A clamp arm consists of two parallel steel plates with a spindle sliding between them. At the free end something has to join the plates, hold their distance and stop the spindle from sliding out. Dimensions are from this part's axis, which runs across the arm.

- Plates: 2.5 mm thick, to be held 8.2 mm apart, with 5 mm holes.
- Spindle: 8 mm diameter. It must stop with its axis 8 mm behind this part's.
- Saddles travel with the spindle, and their lips pass outside the plates. The lips' inner faces are 14.4 mm apart, and they come within 4.7 mm of the axis from above and below.
- The clamping force doesn't pass through here; the part sees only knocks from the spindle as the user sets the reach.
- 50,000 a year, in a damp and oily shop.

One headed piece can be spacer, joint and stop together. The middle is 8 mm in diameter and 8.2 mm long: its shoulders set the gap, and its 4 mm radius plus the spindle's 4 mm gives the 8 mm stopping distance.

Loads are light and both ends must be upset at assembly, so I choose soft C10C wire. The header extrudes the two 5 mm tails and upsets the spacer between them. There is no turning and hardly any waste. Nickel plating keeps off rust.

The finished heads are small, 6.6 mm across and 0.6 mm high. They reach 3.3 mm from the axis, so the saddles' lips pass with 1.4 mm to spare.

CAD program (OpenSCAD, mm):

```openscad
// Tip rivet.

$fn = 96;

STRIP = 2.5;
ARM_GAP = 8.2;
ARM_HALF = ARM_GAP / 2 + STRIP;
RIVET_D = 5;
TIP_SPACER_D = 8;
TIP_HEAD_D = 6.6;
TIP_HEAD_H = 0.6;
TIP_HEAD_R = 0.3;

// Corner rounded from the +x side to the +y side
function rounded(x, y, r) = [
    for (a = [0 : 360 / $fn : 90])
        [x - r + r * cos(a), y - r + r * sin(a)]
];

// Upper half of the profile, from the spacer to the axis
half = concat(
    [
        [TIP_SPACER_D / 2, ARM_GAP / 2],
        [RIVET_D / 2, ARM_GAP / 2],
        [RIVET_D / 2, ARM_HALF],
        [TIP_HEAD_D / 2, ARM_HALF]
    ],
    rounded(TIP_HEAD_D / 2, ARM_HALF + TIP_HEAD_H, TIP_HEAD_R),
    [[0, ARM_HALF + TIP_HEAD_H]]
);

lower_half = [
    for (i = [len(half) - 1 : -1 : 0])
        [half[i][0], -half[i][1]]
];

rotate_extrude()
    polygon(concat(lower_half, half));
```
